Four wheels of a small electric tug each need a piece that joins the wheel to its driven shaft. Measure along the axis from the wheel's mounting face, plus being outward.

- Wheel: centred on 115 mm, six M14 bolts on 160.
- Shaft: spline JIS D 2001 45 × 34 × 1.25 from -12 to +8; a plain 47.96 mm seat from -33 to -25; an M40 × 1.5 thread from +11 to +26.
- Its nut is 58 across, is turned by a socket of 68 and is tightened to 500 N m.
- The outer bearing's inner ring ends at -32, with a 50 mm bore. The nut's clamping force must reach it.
- A 62 × 85 × 10 cassette seal, whose lips run on its own sleeve, sits from -31 to -21.
- The fixed housing ends at -20. Its six screws, on 150 with 18 mm heads, are tightened first. After that nothing can support the shaft's inner end.

Torque peaks at 902 N m; the wheel carries 3.2 kN. Wet and dirty. 400 a year.

Since the shaft can't be backed up once the housing is screwed on, a press fit is out. The piece must slide on by hand and be clamped. Its 48 mm bore has 0.04 mm of play on the shaft's seat, and the splines carry the torque.

At 902 N m the 20 mm of engaged teeth see about 54 MPa on their flanks. The nut's 500 N m gives roughly 73 kN at a friction of 0.14, which puts some 100 MPa on the ring that presses the bearing. Quenched and tempered 42CrMo4 bar suits both.

It is turned, then the spline is broached right through. A 62 mm nose carries the seal and ends on the bearing's ring. The flange is 190 across and 18 thick: this leaves 2 mm to the housing and gives the tapped M14 holes 18 mm of thread. The 115 mm pilot stands out by 20. Its 76 mm recess lets the nut's socket in.

CAD program (build123d, mm):

```python
"""Hub."""

import math
from build123d import *

WHEEL_PCD, WHEEL_PILOT = 160, 115  # wheel face: six M14 on 160
HUB_D, HUB_FLANGE, HUB_FRONT, HUB_FLOOR, HUB_PILOT, HUB_PILOT_END = 190, -18, 20, 12, 48, -25
SEAL_D = 62
OUTER_BEARING = -32
HUB_RECESS_D = 76
SPLINE_MODULE, SPLINE_ANGLE, SPLINE_SHIFT, SPLINE_PLAY = 1.25, 20, 0.8, 0.04  # involute spline JIS D 2001 (NF E 22-141), flank centred
SPLINE_TIP, SPLINE_HUB_ROOT, SPLINE_ROOT = 0.9, 1, SPLINE_SHIFT - 1.25  # modules from the pitch circle, which is the hub's bore; the hob leaves the shaft's root 0.45 deeper
HUB_SPLINE = (34, -12, 8)


def polar(r, degrees, about=(0, 0)):
    return about[0] + r * math.cos(math.radians(degrees)), about[1] + r * math.sin(math.radians(degrees))


def ring(pcd, count, first=0):
    return [polar(pcd / 2, first + k * 360 / count) for k in range(count)]


def heading(a, b):
    return math.degrees(math.atan2(b[1] - a[1], b[0] - a[0]))


def outline(corners, mode=Mode.ADD):
    """A polygon in the open sketch; a corner (x, y, r) is rounded."""
    face = Face(Wire.make_polygon([c[:2] for c in corners]))
    for x, y, r in (c for c in corners if len(c) == 3):
        face = face.fillet_2d(r, [face.vertices().sort_by_distance((x, y, 0))[0]])
    add(face, mode=mode)


def drill(plane, points, d, depth):
    """Holes into the open part, down from a plane."""
    with BuildSketch(plane) as sketch:
        with Locations(*points):
            Circle(d / 2)
    extrude(sketch.sketch, amount=-depth, mode=Mode.SUBTRACT)


def half_section(corners):
    """(r, z) corners as a sketch to revolve about Z."""
    with BuildSketch(Plane.XZ) as sketch:
        outline(corners)
    return sketch.sketch


def lead_ins(corners):
    """Chamfers each corner (r, z, c) of a turned section by c."""
    out = []
    for k, p in enumerate(corners):
        if len(p) == 2:
            out.append(p)
        else:
            out += [polar(p[2], heading(p, q), p) for q in (corners[k - 1], corners[(k + 1) % len(corners)])]
    return half_section(out)


def spline(teeth, inside=False):
    """Corners of a spline: the shaft's as hobbed, or the hub's."""
    m, pitch = SPLINE_MODULE, SPLINE_MODULE * teeth / 2
    radii = [pitch + k * m for k in ((0, SPLINE_HUB_ROOT / 2, SPLINE_HUB_ROOT) if inside else (SPLINE_ROOT, SPLINE_TIP / 4, SPLINE_TIP))]
    thick = m * (math.pi / 2 + 2 * SPLINE_SHIFT * math.tan(math.radians(SPLINE_ANGLE))) - SPLINE_PLAY * (not inside)
    base = pitch * math.cos(math.radians(SPLINE_ANGLE))
    involute = lambda r: math.tan(math.acos(min(1, base / r))) - math.acos(min(1, base / r))
    half = lambda r: math.degrees(thick / (2 * pitch) + involute(pitch) - involute(r))
    return [polar(r, 360 * k / teeth + s * half(r)) for k in range(teeth) for s in (-1, 1) for r in radii[::-s]]


def spline_bore(teeth):
    return SPLINE_MODULE * teeth / 2


def level(w):
    return Plane.XY.offset(w)


WHEEL_BOLTS = ring(WHEEL_PCD, 6)


def hub_section():
    flange, pilot, nose, recess, bore = HUB_D / 2, WHEEL_PILOT / 2, SEAL_D / 2, HUB_RECESS_D / 2, spline_bore(HUB_SPLINE[0])
    return lead_ins([(HUB_PILOT / 2, OUTER_BEARING, 0.5), (nose, OUTER_BEARING, 1), (nose, HUB_FLANGE), (flange, HUB_FLANGE, 1), (flange, 0, 1), (pilot, 0), (pilot, HUB_FRONT, 2),
                     (recess, HUB_FRONT, 1), (recess, HUB_FLOOR), (bore, HUB_FLOOR, 0.5), (bore, HUB_PILOT_END + 1, 0.5), (HUB_PILOT / 2, HUB_PILOT_END + 1)])


with BuildPart() as part:
    revolve(hub_section())
    drill(Plane.XY, WHEEL_BOLTS, 14, -HUB_FLANGE)
    with BuildSketch(level(HUB_PILOT_END)):
        outline(spline(HUB_SPLINE[0], inside=True))
    extrude(amount=HUB_FLOOR - HUB_PILOT_END, mode=Mode.SUBTRACT)

result = part.part
```
